Please design the running surface of the trolley's driven wheels. Each wheel rides on top of a bare overhead wire, 10 to 18 mm thick, and pulls the machine along it.

It sits on an aluminium spool, 60 mm wide overall: a 24 mm hub between two flanges of 100 mm diameter and 2.5 mm thickness. Each flange has four 6 mm holes on a radius of 38 mm. The axis of a 14 mm wire must lie 37 mm from the wheel's axis. The frame passes 33 mm to one side of the wheel's middle and 67 mm from its axis.

On a 30 degree slope two wheels together press on the wire with 119 N and must pull 69 N. Sun, rain and dust are normal. Make 20 a year.

Grip decides the shape. At a friction of 0.6, a round seat would pull 119 x 0.6 = 71 N, barely the 69 N needed. A V of 70 degrees wedges the wire and raises that to 124 N. It also takes every wire size without a change of parts.

Those pulls are for a dry wire. On the 30 degree slope a round seat slips below a friction of 0.58, the V below 0.33. Wet rubber can come near that, so the V has little in hand in rain: try the climb on a wet wire before the series is made.

The material is natural rubber, pressed and cured directly on the spool. Unprotected, it cracks in sun and ozone, so order a black compound with antiozonant, as used for tyres. It flows into the flange holes and forms eight plugs, so the drive does not rest on the bond alone.

The outside is 112 mm in diameter and 60 mm wide, 6 mm thick over the flange rims. The groove opens to 44 mm, which leaves lands of 8 mm at each side. Its root has a 4 mm radius, small enough that a 10 mm wire still hangs on the flanks, 0.7 mm clear of the bottom. Under the root there are nearly 16 mm of rubber to the hub.

CAD program (CadQuery, mm):

```python
"""Drive tread."""

import math
import cadquery as cq

WIRE_D = 14
WHEEL_D, ROOT_D = 112, 60  # a 14 mm wire reaches in to the 60 mm circle; it hangs on the flanks, and the groove's bottom is deeper

WIDTH, MOUTH = 60, 44  # a V of 70 degrees wedges wire of 10 to 18
FLANGE_D, FLANGE_T = 100, 2.5
HUB_D = 24
SEAT = WIRE_D / 2  # radius of the circle that the flanks touch
ROOT = 4  # radius at the bottom of the groove
KEY_HOLE_D, KEY_HOLE_R, KEY_HOLES = 6, 38, 4


def tread():
    """Rubber between the flanges, with straight flanks that open from a round root to the rim."""
    half, web, rim, mouth, seat = WIDTH / 2, WIDTH / 2 - FLANGE_T, WHEEL_D / 2, MOUTH / 2, ROOT_D / 2 + SEAT
    flank = math.atan2(mouth, rim - seat) - math.asin(SEAT / math.hypot(mouth, rim - seat))
    point = seat - SEAT / math.sin(flank)
    rubber = (
        cq.Workplane("XZ")
        .polyline([
            (rim, -half), (rim, half),
            (FLANGE_D / 2, half), (FLANGE_D / 2, web), (HUB_D / 2, web),
            (HUB_D / 2, -web), (FLANGE_D / 2, -web), (FLANGE_D / 2, -half),
        ])
        .close()
        .revolve(360, (0, 0, 0), (0, 1, 0))
        .edges(cq.selectors.RadiusNthSelector(-1))
        .fillet(1)
    )

    root_centre = point + ROOT / math.sin(flank)
    root_r, root_z = root_centre - ROOT * math.sin(flank), ROOT * math.cos(flank)
    groove = (
        cq.Workplane("XZ")
        .moveTo(rim, -mouth)
        .lineTo(root_r, -root_z)
        .threePointArc((root_centre - ROOT, 0), (root_r, root_z))
        .lineTo(rim, mouth)
        .close()
        .revolve(360, (0, 0, 0), (0, 1, 0))
    )
    return rubber.cut(groove)


keys = (
    cq.Workplane("XY")
    .workplane(offset=WIDTH / 2 - FLANGE_T)
    .polarArray(KEY_HOLE_R, 45, 360, KEY_HOLES)
    .circle(KEY_HOLE_D / 2)
    .extrude(FLANGE_T)
)

result = tread().union(keys).union(keys.mirror("XY"))
```
